An 11.4 kg mowing robot needs a rainproof main frame, 30,000 a year, that bears 225 N when snatched up. From the ground under the rear axle's middle (x right, y forward, z up, mm) it holds a 108 x 68 x 55 battery at y 0; a drive unit with its top at z 140, screwed at x ±71, y −10 and 42, z 152, its 19.5 mm cable spigots with 19 x 2 O-rings at x ±34, y 49; 6 mm deck-link pins at y 105, z 95 and 133, just outside x ±89.3; a height bracket at x −120, y 109 and 167, z 163; a 10 mm caster stem at y 497; and the body at (±55, −61, 184), (±113, 226, 191) and (±48, 466, 172). Under it an 86 mm motor housing at x 33, y 257 rises to z 195; lid, main board (z 175), rear cover and bumper are screwed on. It also takes two wire coils at (±58, 380), a lift sensor at (−21, 497, 162), a sealed M12 socket through the floor at (−69, 240), and grommets that close the lead holes: two in the floor at (±20, 384) and one in the rear wall at x 76, z 153.

The frame must keep water out, yet make room for moving parts below. I make it one open tub in glass-filled polypropylene, which stays stiff and takes up little water; one injection moulding leaves no joints under the battery.

Walls are 3.2 mm and floors 3 mm. The floor steps: its underside is at z 140 over the drive unit, 164 over the links and 122 in front. A closed tower clears the motor housing by about 2 mm.

The link pins run in 6.15 mm holes through two cheeks that hang below the tub's floor, so the tub stays sealed. Gussets carry the height bracket's load into the left wall. Each spigot bore is 22.7 mm, which squeezes the O-ring by nearly a fifth, behind a 20 degree lead-in.

The rim has a 10.5 mm flange, with a groove 1.3 mm deep for a soft seal. Hollow pillars take the body's screws from below. Two bushes, pressed into a 30.5 mm deep socket, guide the caster stem.

The model, in CadQuery:

```python
"""Chassis. The sealed tub: battery well, bridge over the deck's links, motor tower, front well, and the nose that carries the caster."""

import math
import cadquery as cq


def tan(degrees):
    return math.tan(math.radians(degrees))


def polar(radius, degrees):
    return radius * math.cos(math.radians(degrees)), radius * math.sin(math.radians(degrees))


def rect(x0, x1, y0, y1, r=0):
    """Corners (x, y, radius) of a rectangle."""
    return [(x0, y0, r), (x1, y0, r), (x1, y1, r), (x0, y1, r)]


def both_sides(half):
    """Corners of an outline that is symmetric about x = 0, from its right half."""
    return half + [(-c[0], *c[1:]) for c in half[::-1] if c[0]]


LEDGE_Z = (93.3, 107.5)
SHELF_T = 2.6
BUMPER_SCREWS = both_sides([(61, 497)])
BODY_SCREWS = both_sides([(55, -61, 184), (48, 466, 172)])  # (x, y, seat height)
BODY_RESTS = both_sides([(113, 226, 191)])  # over the deck, where no driver reaches, the bosses only sit in sockets
BODY_MOUNTS = BODY_SCREWS + BODY_RESTS
PILOT, CLEAR, BOSS = 3.1, 4.4, 8.4  # for 3.9 mm thread-forming screws
SMALL_PILOT = 2.3
SMALL_BOSS = 6.4
DRAFT = 0.6
PILOT_DEPTH, PILLAR, PILLAR_BORE = 11.5, 13.6, 8.8
GROMMET_HOLE = 10
LOOM_HOLE = 20
BULKHEAD_D = 16
TUB = both_sides([(94, -42, 10), (94, 350, 60), (68, 428, 14)])  # outside, at the rim
TUB_WALL, FLOOR, RIM_Z, RIM_WIDTH = 3.2, 3, 178, 10.5
REAR_FLOOR_Z, BRIDGE_Z, FRONT_FLOOR_Z = 140, 164, 122  # undersides
BAY_Y, BAY_HALF = (76, 315), 89.5  # the links' bay under the bridge
TOWER, TOWER_TOP = rect(-44, 81, 209, 306, 46), 197  # room for the mowing motor
SPONGE_ROOM = 1.3
SEAL_GROOVE = (4.6, SPONGE_ROOM)
LID_SCREWS = [(0, -48), *both_sides([(100, -22), (100, 62), (100, 186), (100, 262), (100, 328), (83, 403), (33, 434)])]
NOSE_DECK, NOSE_DECK_Z = both_sides([(70, 430, 0), (67, 511, 8)]), 138
NOSE_RAMP_Y, NOSE_RIBS_X = (439, 484), (-64, -33, 33, 64)
FLOOR_PAD, FLOOR_RELIEF = [(38, 405, 1), (71, 405, 2), (63, 424, 3), (38, 424, 1)], 1.5  # under the front floor: the right one of two pads
FLOOR_RIBS_X, FLOOR_RIBS_Y, FLOOR_RIB = (42, 53, 64), (392, 406), 2  # behind each pad
FLOOR_FRAME = rect(-15, 15, 407, 418, 2.5)  # between the pads
FLOOR_HOLES, FLOOR_HOLE = [*both_sides([(53, 416)]), (53, 350)], (4, 0.8)  # across and deep: blind, so that the tub stays sealed
BATTERY, BATTERY_Y = (108, 68, 55), 0  # eight 26650 cells
MAIN_BOARD_Z = 175
MAIN_BOARD_SCREWS = [*both_sides([(13, 42), (44, 84), (78, 196)]), (0, 196)]
COILS = both_sides([(58, 380)])
COIL_D = 12
COIL_EYE = (0, -12, 8)
MOWER_SOCKET = (-69, 240)
NOSE_CABLES = both_sides([(20, 384)])
SWITCH_CABLE = (76, 153)
LIFT_POST, LIFT_SENSOR_Z, LIFT_CABLE, LIFT_HOLE = (-21, 497), 162, (-17, 472), 13
REAR_COVER_WALL = 2.6
REAR_PANEL_Y = -53
REAR_COVER_SCREWS = both_sides([(33, 152)])  # (x, z)
DRIVE_MOUNTS, DRIVE_MOUNT_Z = both_sides([(71, -10), (71, 42)]), 152
DRIVE_CABLES = both_sides([(34, 49)])
DRIVE_SPIGOT = 19.5
SPIGOT_SEAT, SPIGOT_GROOVE, SPIGOT_LEAD_IN = DRIVE_SPIGOT + 3.2, 3, (1.5, 20)  # for an O-ring 19 x 2: its bore, its groove's width, and the length and angle of the lead-in to ISO 3601-2
TIGHT = 0.08  # press fit of the caster's bushes
LINK = 100
LINK_Y = 105
LINK_Z = (95, 133)
LINK_EAR = 7
LINK_HALF = 6
LINK_PIN = 6
PIN_PLAY = 0.15
PIN_LEAD = (0.06, -0.06)  # the lower link is pushed and the upper one pulled: their holes lie that much away from the side that bears, so that the deck hangs level
SCREW_AT = (-122, 138)
SCREW_ARM = SCREW_AT[1] - LINK_Y
ARM_HALF = 7
LINK_TOP = math.degrees(math.asin((BRIDGE_Z - LINK_EAR - LINK_Z[1]) / LINK))  # the deck floats up until the upper link's ears meet the bridge
BRACKET_SCREWS = [(-120, 109), (-120, 167)]
BRACKET_TOP = 163
CASTER_Y = 497
SOCKET_Z = 107.5
SOCKET_BORE = 12
SOCKET_D = 19


def bodies(shapes):
    """Several solids on one stack, to be joined or cut in one go."""
    return cq.Workplane().newObject(shapes)


def outline(corners, z=0, inset=0):
    """A closed wire at height z through corners (x, y, radius); inset moves its sides inward."""
    n = len(corners)
    points = [cq.Vector(c[0], c[1], z) for c in corners]
    sense = math.copysign(1, sum(points[k - 1].cross(points[k]).z for k in range(n)))
    ways = [(points[(k + 1) % n] - points[k]).normalized() for k in range(n)]
    turns = [math.atan2(ways[k - 1].cross(ways[k]).z, ways[k - 1].dot(ways[k])) for k in range(n)]
    slant = [math.tan(abs(t) / 2) for t in turns]

    # radii that leave a little of each side straight
    need = [(c[2] if len(c) > 2 else 0) * s for c, s in zip(corners, slant)]
    room = [(points[(k + 1) % n] - points[k]).Length * 0.96 for k in range(n)]
    share = lambda k, other, side: max(room[side] / 2, room[side] - need[other])
    radii = [min(need[k], share(k, k - 1, k - 1), share(k, (k + 1) % n, k)) / slant[k] for k in range(n)]

    points = [p + (ways[k] - ways[k - 1]) * (sense * inset / math.sin(turns[k])) for k, p in enumerate(points)]
    radii = [r and max(r - math.copysign(1, t * sense) * inset, 0.3) for r, t in zip(radii, turns)]
    edges = []
    for k in range(n):
        j = (k + 1) % n
        start, end = points[k] + ways[k] * (radii[k] * slant[k]), points[j] - ways[j - 1] * (radii[j] * slant[j])
        edges.append(cq.Edge.makeLine(start, end))
        if radii[j]:
            edges.append(cq.Edge.makeTangentArc(end, ways[k], points[j] + ways[j] * (radii[j] * slant[j])))
    return cq.Wire.assembleEdges(edges)


def prism(corners, z0, z1, draft=0, inset=0, base=None, on="XY"):
    """A solid from z0 to z1 that has its outline at z0 (or at base) and narrows toward z1 by draft degrees."""
    base = z0 if base is None else base
    rings = [outline(corners, z, inset + (z - base) * math.copysign(1, z1 - z0) * tan(draft)) for z in (z0, z1)]
    if draft:
        solid = cq.Solid.makeLoft(rings, True)
    else:
        solid = cq.Solid.extrudeLinear(cq.Face.makeFromWires(rings[0]), cq.Vector(0, 0, z1 - z0))
    return solid.moved(cq.Location(cq.Plane.named(on)))


def post(at, d, z0, z1, draft=0.0, on="XY"):
    """A round boss, pin or hole: d across at z0, narrowing toward z1 by its draft."""
    foot, high = cq.Plane((at[0], at[1], z0), (1, 0, 0), (0, 0, z1 - z0)), abs(z1 - z0)
    solid = cq.Solid.makeCone(d / 2, d / 2 - high * tan(draft), high) if draft else cq.Solid.makeCylinder(d / 2, high)
    return solid.moved(cq.Location(cq.Plane.named(on)) * cq.Location(foot))


def turned(profile, at=(0, 0, 0)):
    """A solid of revolution about z from corners (radius, z, corner radius)."""
    face = cq.Face.makeFromWires(outline(profile)).moved(cq.Location(cq.Plane.named("XZ")))
    return cq.Solid.revolve(face, 360.0, cq.Vector(0, 0, 0), cq.Vector(0, 0, 1)).moved(cq.Location(cq.Vector(*at)))


def rib(a, b, thick, z0, z1, draft=DRAFT):
    """A straight rib from a to b in plan, rooted at z0."""
    side = cq.Vector(b[1] - a[1], a[0] - b[0], 0).normalized() * (thick / 2)
    return prism([(p[0] + s * side.x, p[1] + s * side.y) for p, s in ((a, 1), (b, 1), (b, -1), (a, -1))], z0, z1, draft)


def pilot(at, z, depth=PILOT_DEPTH, d=PILOT, on="XY"):
    """The cored hole for a thread-forming screw, from its mouth at z; a negative depth goes down."""
    return post(at, d, z, z + depth, DRAFT, on)


COIL_SCREWS = [(x + COIL_EYE[0], y + COIL_EYE[1], FRONT_FLOOR_Z + FLOOR + COIL_EYE[2]) for x, y in COILS]


def tub_ring(middle, wide, z0, z1):
    """A ring round the tub's rim, centred so far outside its wall."""
    return prism(TUB, z0, z1, 0, -middle - wide / 2).cut(prism(TUB, z0, z1, 0, wide / 2 - middle))


def over_nose(thick=0):
    """All above the nose's ramp and deck, or above their underside."""
    start, end = NOSE_RAMP_Y
    return prism([(start, 230), (start, RIM_Z), (end, NOSE_DECK_Z, 12), (540, NOSE_DECK_Z), (540, 230)], -110, 110, 0, -thick, on="YZ")


def pillar(at, low, top):
    """A hollow pillar that takes a screw from below, and its bore."""
    return post(at, PILLAR, top, low, -DRAFT), post(at, PILLAR_BORE, top - 2.5, low - 12, -DRAFT).fuse(post(at, CLEAR, top - 3, top))


def body_pillars():
    return [pillar(at, RIM_Z - FLOOR if at[1] < TUB[2][1] else 148, at[2]) for at in BODY_MOUNTS]


def cheek_holes(x0, x1):
    """The holes in which the links' rear pins run."""
    return [post((LINK_Y + shift, z), LINK_PIN + PIN_PLAY, x0, x1, on="YZ") for z, shift in zip(LINK_Z, PIN_LEAD)]


def spigot_seat(at):
    """The bore in which a cable spigot's O-ring seals, behind a lead-in with rounded edges."""
    (length, angle), r = SPIGOT_LEAD_IN, SPIGOT_SEAT / 2
    mouth, end = r + length * tan(angle), length + SPIGOT_GROOVE
    return turned([(0, -1), (mouth + 1, -1), (mouth + 1, 0), (mouth, 0, 0.3), (r, length, 1), (r, end), (0, end)], (*at, REAR_FLOOR_Z))


def chassis_room():
    (bay0, bay1), floor = BAY_Y, REAR_FLOOR_Z + FLOOR
    floors = [(-60, 100), (bay1 + 3.9, 100), (bay1 + 3, BRIDGE_Z + FLOOR, 3), (bay0 - 3, BRIDGE_Z + FLOOR, 3), (bay0 - 3.4, floor, 1.5), (-60, floor)]
    return prism(TUB, RIM_Z + 1, FRONT_FLOOR_Z + FLOOR, DRAFT, TUB_WALL, RIM_Z).cut(prism(floors, -100, 100, on="YZ"))


under_rim, (bay0, bay1), floor = RIM_Z - FLOOR, BAY_Y, REAR_FLOOR_Z + FLOOR
rear, middle, front = TUB[0][1], (0, CASTER_Y), TUB[2][1]

nose = cq.Workplane(obj=prism(NOSE_DECK, FRONT_FLOOR_Z, RIM_Z)).intersect(over_nose(FLOOR))
nose = nose.union(bodies([rib((x, front - 12), (x, 506), 3.4, RIM_Z, FRONT_FLOOR_Z) for x in NOSE_RIBS_X]))
nose = nose.union(bodies([rib((-64, CASTER_Y), (64, CASTER_Y), 3, NOSE_DECK_Z, FRONT_FLOOR_Z), rib((0, front - 2), (0, 510.5), 3.4, RIM_Z, FRONT_FLOOR_Z)]))
nose = nose.cut(over_nose())
nose = nose.union(bodies([post(middle, SOCKET_D, NOSE_DECK_Z, SOCKET_Z, DRAFT), post(LIFT_POST, SMALL_BOSS, LIFT_SENSOR_Z, NOSE_DECK_Z, -1)]))
nose = nose.union(bodies([post(at, BOSS, LEDGE_Z[0] + SHELF_T, NOSE_DECK_Z, -DRAFT) for at in BUMPER_SCREWS]))

pillars = body_pillars()
chassis = cq.Workplane(obj=prism(TUB, RIM_Z, 80, DRAFT))
ear = LINK_Z[0] - 11
lower_edge = [(-60, 70), (450, 70), (450, FRONT_FLOOR_Z), (LINK_Y + 21, FRONT_FLOOR_Z), (LINK_Y + 14, ear, 12), (LINK_Y - 14, ear, 12), (bay0 + 2, REAR_FLOOR_Z), (-60, REAR_FLOOR_Z)]
chassis = chassis.cut(bodies([prism(lower_edge, -100, 100, on="YZ"), prism(rect(-BAY_HALF, BAY_HALF, bay0, bay1), BRIDGE_Z, 70, -DRAFT)]))
notch = LINK_Z[1] + polar(SCREW_ARM + ARM_HALF, LINK_TOP)[1] + LINK_HALF + 1.5  # clears the upper link's arm when the deck is right up
chassis = chassis.cut(prism([(LINK_Y + 21, FRONT_FLOOR_Z), (LINK_Y + 46, FRONT_FLOOR_Z), (LINK_Y + 45, notch, 3), (LINK_Y + 22, notch, 3)], -100, -85, on="YZ"))
chassis = chassis.union(bodies([prism(TUB, under_rim, RIM_Z, 0, -RIM_WIDTH)] + [prism(rect(x - 8, -96, y - 8, y + 8, 3), under_rim, RIM_Z) for x, y in BRACKET_SCREWS]))
chassis = chassis.union(bodies([prism(rect(x - 10, x + 7.5, y - 9, y + 9, 4) if x > 0 else rect(x - 7.5, x + 10, y - 9, y + 9, 4), under_rim, RIM_Z) for x, y, _ in BODY_MOUNTS if rear < y < front]))
chassis = chassis.union(bodies([prism(rect(x - 9, x + 9, y - 7.5, rear - 5, 4), under_rim, RIM_Z) for x, y, _ in BODY_MOUNTS if y < rear]))
chassis = chassis.union(bodies([post(at, BOSS, under_rim, RIM_Z - 13.5, DRAFT) for at in LID_SCREWS] + [post(at, BOSS, under_rim, BRACKET_TOP, DRAFT) for at in BRACKET_SCREWS]))
chassis = chassis.union(bodies([rib((x, y), (math.copysign(92, x), y), 2.4, under_rim, RIM_Z - 12) for x, y, *_ in LID_SCREWS + BODY_MOUNTS if abs(x) > 90]))
gusset = prism([(-90, under_rim), (-117, under_rim), (-117, BRACKET_TOP + 0.5), (-112, BRACKET_TOP + 0.5), (-94.5, LINK_Z[1] + 7), (-90, LINK_Z[1] + 7)], -90, -190, on="XZ")
chassis = chassis.union(bodies([rib((x, y), (-92, y), 3.4, under_rim, LINK_Z[1]).intersect(gusset) for x, y in BRACKET_SCREWS]))  # they carry the deck's weight from the height screw into the wall
chassis = chassis.union(bodies([rib((x, y + 3), (x, rear + 2), 2.4, under_rim, RIM_Z - 12) for x, y, *_ in LID_SCREWS + BODY_MOUNTS if y < rear]))
relief = FRONT_FLOOR_Z, FRONT_FLOOR_Z - FLOOR_RELIEF
pad = [prism(FLOOR_PAD, *relief, DRAFT)] + [rib(*((x, y) for y in FLOOR_RIBS_Y), FLOOR_RIB, *relief) for x in FLOOR_RIBS_X]
frame = prism(FLOOR_FRAME, *relief, DRAFT).cut(prism(FLOOR_FRAME, *relief, -DRAFT, FLOOR_RIB))
chassis = chassis.union(bodies(pad + [feature.mirror("YZ") for feature in pad] + [frame]))
chassis = chassis.cut(bodies([post(at, FLOOR_HOLE[0], relief[1], FRONT_FLOOR_Z + FLOOR_HOLE[1], DRAFT) for at in FLOOR_HOLES]))
collars = [post(at, BOSS + 4.2, at[2], at[2] + 2.5, 2).cut(post(at, BOSS + 0.4, at[2], at[2] + 2.5, -8)) for at in BODY_RESTS]
chassis = chassis.union(bodies([nose.val()] + [outside for outside, _ in pillars] + collars))
chassis = chassis.cut(bodies([chassis_room(), tub_ring(0.2, SEAL_GROOVE[0], RIM_Z - SEAL_GROOVE[1], RIM_Z)]))
chassis = chassis.union(prism(TOWER, BRIDGE_Z + FLOOR, TOWER_TOP + FLOOR, 1, -2.9))
chassis = chassis.union(bodies([post(at, SMALL_BOSS, MAIN_BOARD_Z, BRIDGE_Z + FLOOR if at[1] > bay0 else floor, -DRAFT) for at in MAIN_BOARD_SCREWS]))
chassis = chassis.union(bodies([post(at, 14, floor, DRIVE_MOUNT_Z + FLOOR, 1) for at in DRIVE_MOUNTS] + [post(at, DRIVE_SPIGOT + 8, floor, floor + 3, 1) for at in DRIVE_CABLES]))
chassis = chassis.union(bodies([post(at, COIL_D + 4.6, FRONT_FLOOR_Z + FLOOR, FRONT_FLOOR_Z + FLOOR + 6, 1) for at in COILS] + [post(at, SMALL_BOSS, at[2], FRONT_FLOOR_Z + FLOOR, -1) for at in COIL_SCREWS]))
wide, deep = BATTERY[0] / 2 + 1.6, BATTERY[1] / 2 + 1.6  # the battery's pocket
chassis = chassis.union(bodies([rib((x, BATTERY_Y - 26), (x, BATTERY_Y + 26), 2.6, floor, floor + 20) for x in (-wide, wide)] + [rib((-16, BATTERY_Y + deep), (16, BATTERY_Y + deep), 2.6, floor, floor + 20)]))
chassis = chassis.union(bodies([prism(rect(x - 2.5, x + 2.5, rear + 2, BATTERY_Y - deep + 1.3), floor, z + 4, 1) for x, z in REAR_COVER_SCREWS]))
chassis = chassis.union(bodies([post(at, BOSS, -rear - 2, -REAR_PANEL_Y - REAR_COVER_WALL, DRAFT, on="XZ") for at in REAR_COVER_SCREWS]))
chassis = chassis.cut(bodies([prism(TOWER, BRIDGE_Z, TOWER_TOP, 1)] + [bore for _, bore in pillars]))
chassis = chassis.cut(bodies([post(at, BOSS + 0.7, REAR_FLOOR_Z, DRIVE_MOUNT_Z, DRAFT) for at in DRIVE_MOUNTS] + [spigot_seat(at) for at in DRIVE_CABLES]))
chassis = chassis.cut(bodies([post(at, CLEAR, DRIVE_MOUNT_Z, DRIVE_MOUNT_Z + FLOOR) for at in DRIVE_MOUNTS] + [post(at, DRIVE_SPIGOT + 0.4, floor, floor + 3) for at in DRIVE_CABLES]))
chassis = chassis.cut(bodies([pilot(at, RIM_Z, -PILOT_DEPTH) for at in LID_SCREWS] + [pilot(at, BRACKET_TOP) for at in BRACKET_SCREWS] + [pilot(at, LEDGE_Z[0] + SHELF_T) for at in BUMPER_SCREWS]))
chassis = chassis.cut(bodies([pilot(at, MAIN_BOARD_Z, -8.7 if at[1] > bay0 else -22, SMALL_PILOT) for at in MAIN_BOARD_SCREWS] + [pilot(LIFT_POST, LIFT_SENSOR_Z, -22, SMALL_PILOT)]))
chassis = chassis.cut(bodies([pilot(at, -REAR_PANEL_Y - REAR_COVER_WALL, -PILOT_DEPTH, on="XZ") for at in REAR_COVER_SCREWS] + [post(at, 4.4, NOSE_DECK_Z, 110, DRAFT) for at in BUMPER_SCREWS]))
chassis = chassis.cut(bodies([post(at, COIL_D + 0.3, FRONT_FLOOR_Z + FLOOR, FRONT_FLOOR_Z + FLOOR + 6, -1) for at in COILS] + [pilot(at, at[2], -COIL_EYE[2], SMALL_PILOT) for at in COIL_SCREWS]))
chassis = chassis.cut(bodies([post(at, LOOM_HOLE, FRONT_FLOOR_Z, FRONT_FLOOR_Z + FLOOR) for at in NOSE_CABLES] + [post(MOWER_SOCKET, BULKHEAD_D + 0.2, BRIDGE_Z, BRIDGE_Z + FLOOR)]))
chassis = chassis.cut(bodies([post(SWITCH_CABLE, GROMMET_HOLE, -rear - 5, -rear + 1, on="XZ"), post(LIFT_CABLE, LIFT_HOLE, 130, 175, -DRAFT)]))
chassis = chassis.cut(bodies([post(middle, SOCKET_BORE - TIGHT, SOCKET_Z, NOSE_DECK_Z)] + cheek_holes(-100, 100)))

result = chassis
```
